A motor's stator ring is closed from twelve wound teeth, each a stack 40 mm long. This sheet makes up the stack between its end sheets. Radii are from the shaft axis.

- Rotor: 49 mm across, with 0.5 mm of running gap
- Housing: 75 mm bore, shrunk on with 0.09 mm of grip
- Neighbouring teeth: joints 15° to each side of the tooth's centreline, which must not slip radially
- Coil: 44 turns of 0.78 mm wire between radii 26.2 and 33.3 mm, up to 4.9 mm thick beside the tooth, over 0.15 mm film
- End sheets: five at each end of the 40 mm, with tooth and yoke standing back 0.85 mm further from each slot
- Flux: 0.38 mWb through the stack's tooth, half of it to each neighbour; 250 Hz at rated speed
- Stacks must hold together for winding without a further operation
- 84 million a year

At 84 million a year only a progressive die will do, and it should deliver finished stacks. The sheet is M400-50A, 0.5 mm thick.

Flux sets the widths. The tooth is 6.8 mm wide over 35 mm of the stack and 5.1 mm in the end sheets, and carries 0.38 mWb / (6.8 × 35 + 5.1 × 5 mm²) = 1.44 T. The yoke is 2.86 mm deep at the joint, or 1.98 mm in the end sheets, and carries 0.19 mWb / (2.86 × 35 + 1.98 × 5 mm²) = 1.73 T. The slot between them takes the coil and its film. A 10 mm shoe spreads the flux at the bore and leaves 3 mm openings to its neighbours.

Two half-sheared pegs, 1.5 mm across and 0.3 mm high, lie on the centreline at 28 and 35 mm. Each is 0.01 mm larger than the pit it enters, so the sheets lock as they are pressed together.

One joint edge has a round rib of 0.4 mm radius, and the other a groove of 0.42 mm. They key the ring together while the housing is shrunk on.

CAD program (CadQuery, mm):

```python
"""Stator lamination."""

from math import cos, radians, sin, tan
import cadquery as cq

TEETH, STATOR_D, STATOR_BORE, SHRINK_FIT = 12, 75, 50, 0.09  # 0.03 of the fit is left at 100 C
SHEET = 0.5
TOOTH_W, SHOE_W, SHOE_ROOT, SHOE_TIP, YOKE, SLOT_R = 6.8, 10, 26.1, 25.1, 33.5, 0.45
JOINT_AT, JOINT_R = 36.6, 0.4
DIMPLE_D, DIMPLE_H, DIMPLE_FIT, STATOR_DIMPLES = 1.5, 0.3, 0.01, [(0, 28), (0, 35)]  # half-sheared pegs lock each sheet into the one before


def polar(r, angle):
    return r * cos(radians(angle)), r * sin(radians(angle))


def segment_outline(setback=0):
    """Shoe, tooth and yoke, standing back by so much from both slots."""
    half, outer = 180 / TEETH, (STATOR_D + SHRINK_FIT) / 2
    shoe, tooth, yoke = SHOE_W / 2 - 2 * setback, TOOTH_W / 2 - setback, YOKE + setback
    side = [(shoe, 20), (shoe, SHOE_TIP), (tooth, SHOE_ROOT - 0.6 * setback), (tooth, yoke), (yoke * tan(radians(half)), yoke), polar(outer + 5, 90 - half)]
    return (
        cq.Sketch()
        .polygon([*side, *[(-x, y) for x, y in reversed(side)], side[0]])
        .vertices()
        .filter(lambda v: abs(abs(v.X) - tooth) < 0.01)
        .fillet(SLOT_R)
        .reset()
        .circle(outer, mode="i")
        .circle(STATOR_BORE / 2, mode="s")
        .push([polar(JOINT_AT, 90 + half)])  # rib, and groove for the neighbour's rib
        .circle(JOINT_R)
        .reset()
        .push([polar(JOINT_AT, 90 - half)])
        .circle(JOINT_R + 0.02, mode="s")
        .reset()
        .clean()
    )


outline = segment_outline()

sheet = (
    cq.Workplane("XY")
    .placeSketch(outline)
    .extrude(SHEET)
    .copyWorkplane(cq.Workplane("XY", origin=(0, 0, SHEET)))
    .pushPoints(STATOR_DIMPLES)
    .circle(DIMPLE_D / 2)
    .cutBlind(-DIMPLE_H)
    .copyWorkplane(cq.Workplane("XY"))
    .pushPoints(STATOR_DIMPLES)
    .circle((DIMPLE_D + DIMPLE_FIT) / 2)
    .extrude(-DIMPLE_H)
)

result = sheet
```
